Three mounts in a microscope's viewing path hold 25 mm glass doublets, singly or as a spaced pair, against a shoulder with one ring each, which makes 9,000 rings a year. Measured from the outermost lens's rim face toward the open end, the mount is bored 25.1 mm up to 0.6 mm, then 26.25 mm up to 2 mm, and from there has an M27 x 0.75 thread to its mouth, 6.8 mm out in the shallowest mount. In the pair's mount these heights hold for a spacer of 33 mm, the mean: each spacer is faced to suit its lenses, and the outer lens moves with it. The lens is flat only outside 22.4 mm diameter and curved within, all of that curved part must stay clear for light, and the ring has to be tightened from the open end without chipping the glass.

The ring has to reach past the end of the thread to press on the lens. So it has two steps: a smooth nose 24.8 mm across and 2.5 mm long, then 2.5 mm of M27 x 0.75 thread. The mount's thread stops 2 mm above the glass, so the nose touches with 0.5 mm of thread still to spare, and in the two mounts for single lenses the ring can't jam before it clamps.

In the pair's mount it can: with a spacer faced more than 0.5 mm under its mean, the ring reaches the end of the thread before the nose touches the lens. Before that mount is made, its thread and the 26.25 mm bore must be taken 1.5 mm deeper. The ring then clamps with spacers down to 2 mm under the mean, and at the mean the 25.1 mm bore still holds 3.3 mm of the lens's 4.2 mm edge.

The 22.6 mm bore is slightly wider than the lens's curved part. The nose therefore bears only on the flat rim and cuts off no light.

At 5 mm long the ring stays inside even the shallowest mount. A slot 1.5 mm wide and 0.8 mm deep across its outer face takes a flat driver that spans the bore, which keeps the tool off the lens.

It is turned from 6061 aluminium tube and anodised black against stray reflections.

CAD program (CadQuery, mm):

```python
"""Lens ring."""

import cadquery as cq

LENS_D = 25
NOSE = 2.5
RING_T = 2.5


def turned(profile):
    return cq.Workplane("XZ").polyline(profile).close().revolve(360, (0, 0, 0), (0, 1, 0))


def ring_profile(d):
    """A ring for glass of that diameter: its nose bears on the glass at z = 0."""
    return [(d / 2 - 1.2, 0), (d / 2 - 0.1, 0), (d / 2 - 0.1, NOSE), (d / 2 + 1, NOSE), (d / 2 + 1, NOSE + RING_T), (d / 2 - 1.2, NOSE + RING_T)]


RING_SLOT = (1.5, 0.8)
d = LENS_D

slot = (
    cq.Workplane("XY", origin=(0, 0, NOSE + RING_T - RING_SLOT[1]))
    .box(2 * d, RING_SLOT[0], RING_T, centered=(True, True, False))
)
ring = turned(ring_profile(d)).cut(slot)

result = ring
```
